The forearm of a parallel robot is a pair of rods between two crossbars. At each end of a crossbar a joint piece is needed that holds one rod's eye and lets it swing sideways.

- Rod eye: 19 mm across, 12 mm thick, with a 5 mm bush. Its neck is 10.5 mm thick up to 17 mm from the pivot.
- The rod swings 40 degrees each way from square to the crossbar.
- The pivot is a low-head shoulder screw: shoulder 5 × 16 mm, M4 thread 4.8 mm long, head 8 × 2.5 mm.
- Crossbar end: a round 16 mm face, and beyond it a key of 11.8 × 7.95 mm with rounded ends, tapped M4 on its axis. The key stands out 4 mm at one end of the bar and 3.3 mm at the other. The pivot lies 22 mm beyond the face.
- Up to 4 N m must pass from the crossbar to each rod about the crossbar's axis.
- The rod must come off without disturbing the crossbar.
- 120 a year.

Torque goes in through the key and out through two ears, so I mill a solid fork from 6061-T6, 19 mm wide and 24 mm high, and anodise it.

The gap is 12.4 mm, which leaves 0.2 mm each side of the eye. Its depth comes from the swing: at 40 degrees the neck's edge is 14.8 mm behind the pivot where it leaves the fork, so the throat is 15 mm deep. That also leaves depth for the head of the M4 screw that draws the fork onto the crossbar. This is a button head, 7.6 mm wide, so the throat's corner radii are 2.2 mm, which leaves 8.0 mm of the floor flat. Radii of 3.2 mm would leave only 6.0 mm, and the head would ride 0.1 mm up on the corners and not seat. The smaller radii call for a 4 mm cutter.

The 7 mm base has a pocket of 11.85 × 8.0 mm for the key. It is 4.2 mm deep for a key of at most 4 mm, so the fork seats on the round face and not on the key's end.

Each ear is 5.8 mm thick. One is sunk 8.5 mm wide and 3.3 mm deep for the shoulder screw's head; the other has its M4 thread. The shoulder stops against that thread's mouth with the head 0.1 mm clear, so tightening doesn't pinch the eye.

The part in build123d (millimetres):

```python
"""Fork. The shoulder screw is z, with its head below; the crossbar lies along -y."""

from build123d import *

CLEAR_M4 = 4.5
SCREW_SINK_D = 8.5
SCREW_FLOAT = 0.1
BAR_JOURNAL = 12
BAR_PLAY = 0.05
FORK_BASE, FORK_THROAT, FORK_W, FORK_H, FORK_GAP = 22, 15, 19, 24, 12.4
FORK_EDGE = 3
FORK_SHOULDER, FORK_THREAD = 16, 4.8
KEY_W = 8
KEY_DEPTH = 4.2
PIVOT_D = 5
DOWN = (Align.CENTER, Align.CENTER, Align.MAX)
CUT = Mode.SUBTRACT


def side(y):
    """The plane of x and z at that y; it faces -y."""
    return Plane.XZ.offset(-y)


def screw_seat(width, shoulder, thread):
    """The hole for a shoulder screw through a fork of that width, down from z = 0: sink, bore and M4 thread."""
    with BuildPart() as room:
        Cylinder(SCREW_SINK_D / 2, width - shoulder - thread + SCREW_FLOAT, align=DOWN)
        Cylinder(PIVOT_D / 2, width - thread, align=DOWN)
        Cylinder(2, width, align=DOWN)
    return room.part


def key_outline(play=0):
    with BuildSketch() as key:
        SlotOverall(BAR_JOURNAL - 0.2 + play, KEY_W - BAR_PLAY + play)
    return key.sketch


def fork_plan():
    with BuildSketch() as plan:
        Circle(FORK_W / 2)
        Rectangle(FORK_W, FORK_BASE, align=(Align.CENTER, Align.MAX))
    return plan.sketch


def fork_throat():
    with BuildSketch() as throat:
        RectangleRounded(2 * FORK_THROAT, FORK_GAP, 2.2)  # leaves the floor flat under the screw's head
    return throat.sketch


with BuildPart() as fork:
    extrude(fork_plan(), FORK_H / 2, both=True)
    fillet([e for e in fork.edges().filter_by(Axis.X) if e.center().Y < 0.1 - FORK_BASE], FORK_EDGE)
    extrude(Plane.YZ * fork_throat(), FORK_W, both=True, mode=CUT)
    extrude(side(-FORK_BASE) * key_outline(BAR_PLAY), -KEY_DEPTH, mode=CUT)
    with Locations(side(-FORK_BASE)):
        Hole(CLEAR_M4 / 2, FORK_BASE - FORK_THROAT)
    with Locations(Plane.YX.offset(FORK_H / 2)):
        add(screw_seat(FORK_H, FORK_SHOULDER, FORK_THREAD), mode=CUT)

result = fork.part
```
